One motor drives pinions on both sides of a gantry through two cardan shafts. Each end of a cardan shaft must be joined to a plain round shaft.

From the cardan flange's face: the flange is 65 mm in diameter and 6 mm thick, with four M6 clearance holes on a 52 mm circle and a centring recess 35 H7, 2 mm deep. The plain shaft is 30 mm in diameter. It begins 3 mm from that face and runs 75 mm before it steps up to 35 mm. When the robot is set up, both pinions must be turned until they bear on the same side of their racks, at whatever angle that happens to be. Torque peaks at 260 N·m, or 330 N·m with the load at one side, in both directions. 80 a year.

A key would fix the angle, and here the angle is only found during set-up. So the hub is slit and clamps the plain shaft.

It is turned from C45 bar, 65 mm in diameter, and is 76.5 mm long with its spigot. Bore and 35 mm spigot are cut in one chucking, so the flange runs true to the shaft. The spigot is 1.5 mm long and stays clear of the recess's floor.

Three M8 screws close a 2 mm slit. At 40 N·m they pull about 75 kN together. They sit 23 mm from the axis, and the wall opposite the slit, 24 mm out on the other side, acts as a hinge, so the shaft is pressed with about 75 × 47 / 24 = 147 kN. At a friction of 0.12 on a 30 mm shaft that holds about 530 N·m, less the little that goes into bending the hub.

The flange's four M6 screws, at 16 kN each, hold only 200 N·m by friction. That is 60 N·m short of the usual peak and 130 N·m short of the highest, so with screws alone the flange would slip within its clearance holes and the pinions would lose their setting. So two hardened 6 x 16 mm dowels are pressed into reamed holes in the hub, 11 mm deep, on the 52 mm circle, a quarter turn to either side of the slit. They stand 5 mm out of the face, within the flange's 6 mm, and the cardan shaft is pushed together on its sliding sleeve to pass them. Its designer is asked for two holes to match in each flange, reamed through at 6.02 mm for a slip fit and clear of the yoke's ears. With so little play, holes reamed apart might not line up. So each flange yoke, before its cross goes in, is screwed to its hub, and both are drilled and reamed as one at 5.98 mm; then the flange's holes are opened to 6.02 mm and the pair is marked. At 330 N·m the dowels carry at most 6.3 kN each. Both grips are to be tested at 330 N·m.

The flange's M6 threads are 14 mm deep, and the first screw pocket begins 21 mm from the face, so they never meet.

CAD program (FreeCAD, mm):

```python
"""Shaft hub. The cardan flange bears on z = 0; the slit lies toward +x, and its screws enter from +y."""

import math
import FreeCAD as App
import Part
from FreeCAD import Vector

CLEAR = {5: 5.5, 6: 6.6, 8: 9, 10: 11, 12: 13.5, 16: 18, 20: 22}  # clearance holes, ISO 273
COUNTERBORE = {8: 14.3, 10: 17.5, 12: 19.5}
LEAD_IN = 0.5  # chamfer at shaft ends and bores
FIT = 0.02  # play of a slip fit, taken off the shaft


def row(count, pitch, middle=0):
    return [middle + (i - (count - 1) / 2) * pitch for i in range(count)]


def grid(xs, ys):
    return [(x, y) for x in xs for y in ys]


def circle_of(count, diameter, start=45):
    turns = [math.radians(start + i * 360 / count) for i in range(count)]
    return [(diameter / 2 * math.cos(t), diameter / 2 * math.sin(t)) for t in turns]


CARDAN_D = 65
CARDAN_SCREWS = circle_of(4, 52)
CARDAN_SPIGOT = 35
CARDAN_SPIGOT_L = 1.5
HUB_L = 75
HUB_THREAD_L = 14
HUB_DOWELS = circle_of(2, 52, 90)  # they carry the torque that the flange's screws can't hold by friction
HUB_DOWEL, HUB_DOWEL_TIGHT, HUB_DOWEL_DEPTH = 6, 5.98, 11  # reamed under size, so that the dowels stay
HUB_SLIT, HUB_CLAMP_SEAT, HUB_CLAMPS = 2, 10, grid([23], row(3, 18, 46))  # the hubs clamp plain shafts at any angle, so that both pinions can be phased to their racks
SHAFT_D = 30

hub = Part.makeCylinder(CARDAN_D / 2, HUB_L)
hub = hub.fuse(Part.makeCylinder((CARDAN_SPIGOT - FIT) / 2, CARDAN_SPIGOT_L, Vector(0, 0, -CARDAN_SPIGOT_L)))
hub = hub.cut(Part.makeCylinder(SHAFT_D / 2, 3 * HUB_L, Vector(0, 0, -HUB_L))).removeSplitter()

# every rim but the inner corner at the foot of the spigot
rims = [
    e for e in hub.Edges
    if isinstance(e.Curve, Part.Circle)
    and not (abs(e.CenterOfMass.z) < 0.01 and e.Curve.Radius < CARDAN_SPIGOT / 2)
]
hub = hub.makeChamfer(LEAD_IN, rims)

for x, y in CARDAN_SCREWS:
    hub = hub.cut(Part.makeCylinder(6 / 2, HUB_THREAD_L, Vector(x, y, 0)))

sink = HUB_DOWEL / 2 + LEAD_IN
for x, y in HUB_DOWELS:
    hub = hub.cut(Part.makeCylinder(HUB_DOWEL_TIGHT / 2, HUB_DOWEL_DEPTH, Vector(x, y, 0)))
    hub = hub.cut(Part.makeCone(sink, 0, sink, Vector(x, y, 0)))

seat_r = COUNTERBORE[8] / 2
for x, z in HUB_CLAMPS:
    middle = Vector(x, HUB_CLAMP_SEAT, z)
    # the screw head's seat, open toward +x
    low, high = middle - Vector(0, 0, seat_r), middle + Vector(0, 0, seat_r)
    out = Vector(CARDAN_D, 0, 0)
    outline = Part.Wire([
        Part.Arc(high, middle - Vector(seat_r, 0, 0), low).toShape(),
        Part.makeLine(low, low + out),
        Part.makeLine(low + out, high + out),
        Part.makeLine(high + out, high),
    ])
    hub = hub.cut(Part.Face(outline).extrude(Vector(0, CARDAN_D, 0)))
    hub = hub.cut(Part.makeCylinder(CLEAR[8] / 2, HUB_CLAMP_SEAT, middle, Vector(0, -1, 0)))
    hub = hub.cut(Part.makeCylinder(8 / 2, CARDAN_D, middle, Vector(0, -1, 0)))

hub = hub.cut(Part.makeBox(CARDAN_D, HUB_SLIT, 3 * HUB_L, Vector(0, -HUB_SLIT / 2, -3 * HUB_L / 2)))

result = hub.removeSplitter()
Part.show(result)
```
